- Body of the pull-to-twist unit in safety wire pliers; a spiral rod runs in and out of its rear end.
- Lengths are from the pliers' pivot, rearward.
- Inside: a spring of 9.2 mm and a collar of 9.4 mm travel between 61.5 and 186.5 mm.
- Guide for the rod: a 27 mm plastic sleeve, 186.5 to 213.5 mm. Its front is 9.6 mm across, then a cone widens it to 10.9 mm at 196.6 mm. Two grooves, 6 mm long with rounded front ends, run to its rear. It must be held both ways and kept from turning.
- Outside: a bracket with 6 mm radius channels, 146 to 181 mm, and a thumb slide of 12.3 mm bore, 70 to 110 mm.
- The slide's open side is narrower than its bore. It is lowered on with its rear edge at 57 mm, then moved back.
- The pull knob has a 14 mm bore and stops against the rear end at 214.5 mm.
- Loads: 445 N pull, 2.1 Nm twist. 8,000 a year.

The collar and the bracket's channels leave little choice: 10 mm bore, 12 mm outside, 1 mm wall. That is ample, since 445 N on 35 mm² is 13 MPa, so plain S235 will do. It is turned and bored from thick-walled tube.

The front 15 mm is swaged from 12 down to 5 mm. The slide can drop on there and pass back over the full diameter. A 3.5 mm hole is left as a vent.

At the rear the tube widens to 13 mm over a 4 mm cone, which stops the guide going forward. After the guide is in, the end is rolled inward to an 8.5 mm mouth. That catches the guide's back but lets the 6 mm rod through. Two flutes, staked 0.9 mm deep into the guide's grooves, carry the twist.

The flutes end within the last 8.5 mm, where the knob's skirt covers them. No screw or pin is needed.

The part in FreeCAD (millimetres):

```python
"""Tube. The nose is swaged; rim and flutes close on the guide. z = 0 is the pivot."""

import math

import FreeCAD as App
import Part
from FreeCAD import Vector

TUBE_X, NOSE_L, NOSE_D, NOSE_R, VENT_D = 42, 15, 5, 15, 3.5
TUBE_D, WALL, TUBE_END = 12, 1, 214.5
SWELL_X, SWELL_L, SWELL_D = 193, 4, 13
MOUTH_D, STAKE_R, STAKE_DEPTH, STAKE_L = 8.5, 1.2, 0.9, 6  # rolled rim and two staked flutes, under the knob's skirt


def rounding(before, corner, after, radius):
    """The arc that rounds a corner, with its two ends."""
    back = (before - corner).normalize()
    ahead = (after - corner).normalize()
    half = back.getAngle(ahead) / 2
    reach = radius / math.tan(half)
    start, end = corner + back * reach, corner + ahead * reach
    middle = corner + (back + ahead).normalize() * (radius / math.sin(half) - radius)
    return start, Part.Arc(start, middle, end).toShape(), end


def turned(*outline):
    """A round piece from its (radius, z) outline. A third number rounds that corner."""
    points = [Vector(p[0], 0, p[1]) for p in outline]
    points.append(points[0])
    edges, last = [], points[0]
    for i in range(1, len(outline)):
        if len(outline[i]) == 3:
            start, arc, end = rounding(points[i - 1], points[i], points[i + 1], outline[i][2])
            edges += [Part.makeLine(last, start), arc]
            last = end
        else:
            edges.append(Part.makeLine(last, points[i]))
            last = points[i]
    edges.append(Part.makeLine(last, points[0]))
    return Part.Face(Part.Wire(edges)).revolve(Vector(0, 0, 0), Vector(0, 0, 1), 360)


def swell(off):
    """Outline of the tube's wide end, off inside its outer face."""
    return [(TUBE_D / 2 - off, SWELL_X), (SWELL_D / 2 - off, SWELL_X + SWELL_L)]


def flutes(grow):
    """The two staking punches, grown by so much."""
    r = STAKE_R + grow
    foot = Vector(SWELL_D / 2 + STAKE_R - STAKE_DEPTH, 0, TUBE_END - WALL - STAKE_L)
    punch = Part.makeCylinder(r, STAKE_L + WALL, foot).fuse(
        Part.makeSphere(r, foot, Vector(0, 0, 1), -90, 0, 360)
    )
    return punch.fuse(punch.rotated(Vector(0, 0, 0), Vector(0, 0, 1), 180))


base, rim = TUBE_X + NOSE_L, TUBE_END - WALL
room = turned(
    (0, TUBE_X), (VENT_D / 2, TUBE_X), (VENT_D / 2, TUBE_X + 1), (TUBE_D / 2 - WALL, base), *swell(WALL),
    (SWELL_D / 2 - WALL, rim), (0, rim),
).cut(flutes(WALL))

body = turned(
    (0, TUBE_X), (NOSE_D / 2, TUBE_X), (TUBE_D / 2, base, NOSE_R), *[(r, z, NOSE_R) for r, z in swell(0)],
    (SWELL_D / 2, TUBE_END, WALL), (MOUTH_D / 2, TUBE_END), (MOUTH_D / 2, rim), (0, rim),
)

tube = body.cut(room).cut(flutes(0))

result = tube
Part.show(result)
```
